We need 4,000 front motor arms a year for a quadcopter, for left and right. Right side, from the middle of the board stack, x right, y forward:

- Rotor axis at (95.8, 49.1), 16 N upward. The arm line runs outboard at 20.5 degrees toward the nose.
- Motor: four M3 screws on a 16 mm circle, at 45 degrees to that line, and a 6 mm hole to clear the shaft and its clip.
- A foot's peg, 9.28 mm long and 2.3 across its flanks, centred 9.8 mm outboard of the rotor and 1.5 toward the nose, turned 60 degrees from the arm line.
- The root lies in a 5 mm gap between plates that end along (29.7, 16.6) to (24.6, 34). M3 screws at (24.1, 18.3) and (18, 30).
- It butts on a key at x = 4.5 and on the rear arm at y = 0.
- It must pull out along its line past M3 board screws at (15.25, 15.25) and (10, 10).

Motor leads lie on it and may chafe.

Chafing leads rule out a conducting arm, so I take phenolic laminate at the full 5 mm of the gap, routed with the fibres along the arm.

The lever is 73 mm to the plates' edge. The neck grows from 13.3 mm behind the motor to about 16 mm just short of it. With both screw holes taken out of the root, the stress is 16 × 79 × 6 / (16.8 × 25) = 18 MPa, which is low for this sheet. The tip rises about 2 mm at full thrust, and I accept that.

The root has a notch open toward the key. Its nose-side wall and the mouth of the other run parallel to the arm line, so the arm slides out past both board screws. The butting faces keep 0.1 mm of play.

A 9.2 x 2.7 mm slot takes the foot's peg, 0.08 mm tight in length and free at the flanks. Every cut goes straight through, so the arm turned over is the left one.

CAD program (build123d, mm):

```python
"""Right front arm, outboard along x, with the rotor axis at the origin and the underside on z = 0; along() brings in the points measured from the board stack."""

import math
from build123d import *

ARM_T = 5
OUTSIDE_R = 1
INSIDE_R = 1.1
M3_CLEAR = 3.2
MOTOR_X = 95.8
FRONT_Y = 49.1
FRONT_SWEEP = 20.5
MOTOR_CIRCLE, MOTOR_HOLE, SHAFT_HOLE = 16, 3.1, 6  # the 16 x 16 face of a 2207 motor
ARM_SCREW = (24.1, 18.3)
STANDOFF = (18, 30)
PAD_HALF, PAD_WAIST = 10.3, 8.9
PAD_TIP = [(1.6, -PAD_WAIST), (2.9, -PAD_HALF), (10.2, -PAD_HALF), (19.4, 6), (14.3, PAD_HALF), (2.9, PAD_HALF), (1.6, PAD_WAIST)]
PAD_NECK = [(-2.2, PAD_WAIST), (-3.4, PAD_HALF), (-9.9, PAD_HALF), (-13.4, 6.1)], [(-13.4, -7.2), (-9.9, -PAD_HALF), (-3.4, -PAD_HALF), (-2.2, -PAD_WAIST)]
PEG_AT, PEG_L, PEG_W, PEG_ANGLE = (9.8, 1.5), 9.2, 2.7, 60
ROOT_PLAY = 0.1
KEY_W = 9
ROOT_X = KEY_W / 2 + ROOT_PLAY
WAIST = (19.2, 6)
CORNER_IN = (19.7, 35.6)
BUTT = [(ROOT_X, ROOT_PLAY), (WAIST[0], ROOT_PLAY), WAIST]
FRONT_ROOT = [(30, 31.6, 11), (23.5, 34.2), CORNER_IN, (ROOT_X, 26.3), (ROOT_X, 13.2), (17.2, 17.9, 1.7), (17.2, 14.6, 1.7), (10.9, 8.3, 1.7), (ROOT_X, 6), *BUTT, (25.7, 12.5, 8)]  # the notch clears the stack screws


def pair(x, y):
    return [(x, y), (-x, y)]


def four(x, y, centre=0):
    return [*pair(x, centre + y), *pair(x, centre - y)]


def square(side, centre=0):
    return four(side / 2, side / 2, centre)


def outline(points, outside=0, inside=0, on=Plane.XY):
    """A polygon with rounded outside and inside corners; a third number is that corner's own radius."""
    flat = [Vector(*p[:2]) for p in points]
    ring = list(zip(flat[-1:] + flat[:-1], flat, flat[1:] + flat[:1]))
    hand = sum(a.cross(b).Z for a, b, _ in ring)
    radii = [p[2] if len(p) > 2 else outside if (b - a).cross(c - b).Z * hand > 0 else inside for p, (a, b, c) in zip(points, ring)]
    with BuildSketch() as shape:
        Polygon(*(flat if hand > 0 else flat[::-1]), align=None)
        for radius in sorted(set(radii) - {0}):
            fillet([shape.vertices().sort_by_distance(p)[0] for p, r in zip(flat, radii) if r == radius], radius)
    return on * shape.sketch


def routed(points):
    return outline(points, OUTSIDE_R, INSIDE_R)


def motor_holes():
    return square(MOTOR_CIRCLE / math.sqrt(2))


root = FRONT_ROOT
motor_y = FRONT_Y
sweep = FRONT_SWEEP

turn = math.radians(sweep)

def along(p):
    dx, dy = p[0] - MOTOR_X, p[1] - motor_y
    return (dx * math.cos(turn) + dy * math.sin(turn), dy * math.cos(turn) - dx * math.sin(turn), *p[2:])

with BuildPart() as part:
    extrude(routed([*PAD_TIP, *PAD_NECK[0], *map(along, root), *PAD_NECK[1]]), ARM_T)
    with BuildSketch():
        Circle(SHAFT_HOLE / 2)
        with Locations(*motor_holes()):
            Circle(MOTOR_HOLE / 2)
        with Locations(PEG_AT):
            SlotOverall(PEG_L, PEG_W, rotation=PEG_ANGLE)
        with Locations(along(ARM_SCREW), along(STANDOFF)):
            Circle(M3_CLEAR / 2)
    extrude(amount=ARM_T, mode=Mode.SUBTRACT)

result = part.part
```
